This part takes the drive from a tiny motor to the rear axle of a solar toy car. Distances run from the motor's front face.

- Motor shaft: plain, 0.7 mm in diameter, ending at 3.6 mm. A child pushes the part on by hand, and it must stop at the right depth by itself.
- It drives a gear of 24 teeth, module 0.3, 20 degrees, tip circle 7.9 mm, at centres of 4.95 mm. Its teeth are thinned by 0.08 mm for backlash. The axle must turn at a third of the motor's speed.
- That gear's teeth lie from 2.3 to 3.6 mm and float by 0.3 mm either way.
- Free room along the shaft: 1.0 to 4.8 mm.
- 7,000 rpm running; 0.03 mN·m at stall.
- Dry, with no lubricant. 50,000 a year.

A third of the speed on 24 teeth means 8 teeth. So few would be badly undercut at 20 degrees, so the profile is shifted by 0.5 module, which also suits the 4.95 mm centres. The tip circle is 3.25 mm.

Injection moulded nylon runs dry and gives under a press fit. The bore clears the shaft at 0.85 mm, and three ribs on a 0.6 mm circle crush on it. That leaves 0.45 mm of wall under the tooth roots, and the ribs yield before the wall splits.

The far end is closed by 0.6 mm. The shaft's tip stops there, so the teeth lie from 1.7 to 4.2 mm and cover the gear by 0.6 mm on each side, twice its float. A funnel at the open end guides the shaft in.

The part in build123d (millimetres):

```python
"""Pinion. Pushed on the motor's shaft as far as its closed end.
Its open end lies on z = 0, 1.7 mm from the motor's front face, and z points away from the motor."""

import math
from build123d import *

LEAD_IN = 0.3
BORE_PLAY, LAND_W = 0.15, 0.2  # the bore clears its shaft, and grips it by three ribs of this width
MODULE, PRESSURE_ANGLE = 0.3, 20
PINION_TEETH, PINION_SHIFT, PINION_TIP, PINION_ROOT, PINION_W, PINION_CAP = 8, 0.5, 3.25, 1.75, 2.5, 0.6
PINION_GRIP = 0.1  # of its ribs on the motor's shaft
MOTOR_SHAFT = 0.7
SIDES = (1, -1)


def turned(outline):
    """An (r, z) outline revolved about z."""
    with BuildPart() as part:
        with BuildSketch(Plane.XZ):
            Polygon(*outline, align=None)
        revolve(axis=Axis.Z)
    return part.part


def ribbed_bore(shaft_d, grip):
    """Section of a bore that clears its shaft, with three ribs that crush on it."""
    radius = (shaft_d + BORE_PLAY) / 2
    with BuildSketch() as bore:
        Circle(radius)
        with PolarLocations(radius, 3):
            Rectangle(radius, LAND_W, mode=Mode.SUBTRACT)
        Circle((shaft_d - grip) / 2)
    return bore.sketch


def funnel(shaft_d, z, way):
    """The lead-in of a ribbed bore that is entered at height z, going up (1) or down (-1)."""
    radius = (shaft_d + BORE_PLAY) / 2
    return turned([(0, z), (radius + 0.05, z), (radius - 0.17, z + way * LEAD_IN), (0, z + way * LEAD_IN)])


def teeth(count, tip_d, root_d, shift=0, thinning=0):
    """Outline of an involute spur gear with round roots, with a tooth on +x."""
    angle = math.radians(PRESSURE_ANGLE)
    pitch, tip = MODULE * count / 2, tip_d / 2
    base, root = pitch * math.cos(angle), root_d / 2
    thick = MODULE * (math.pi / 2 + 2 * shift * math.tan(angle)) - thinning

    def flank(radius, side, tooth):
        roll = math.acos(min(base / radius, 1))
        turn = 2 * math.pi * tooth / count + side * (thick / (2 * pitch) + math.tan(angle) - angle - math.tan(roll) + roll)
        return radius * math.cos(turn), radius * math.sin(turn)

    radii = [base + (tip - base) * (k / 4) ** 1.5 for k in range(5)]
    with BuildSketch() as gear:
        with BuildLine():
            for tooth in range(count):
                for side in SIDES:
                    Spline(*[flank(radius, side, tooth) for radius in radii])
                ThreePointArc(flank(tip, -1, tooth), flank(tip, 0, tooth), flank(tip, 1, tooth))
                ThreePointArc(flank(base, 1, tooth), flank(root, 0, tooth + 0.5), flank(base, -1, tooth + 1))
        make_face()
    return gear.sketch


with BuildPart() as pinion:
    extrude(teeth(PINION_TEETH, PINION_TIP, PINION_ROOT, shift=PINION_SHIFT), amount=PINION_W, dir=(0, 0, 1))
    extrude(ribbed_bore(MOTOR_SHAFT, PINION_GRIP), amount=PINION_W - PINION_CAP, dir=(0, 0, 1), mode=Mode.SUBTRACT)
    add(funnel(MOTOR_SHAFT, 0, 1), mode=Mode.SUBTRACT)

result = pinion.part
```
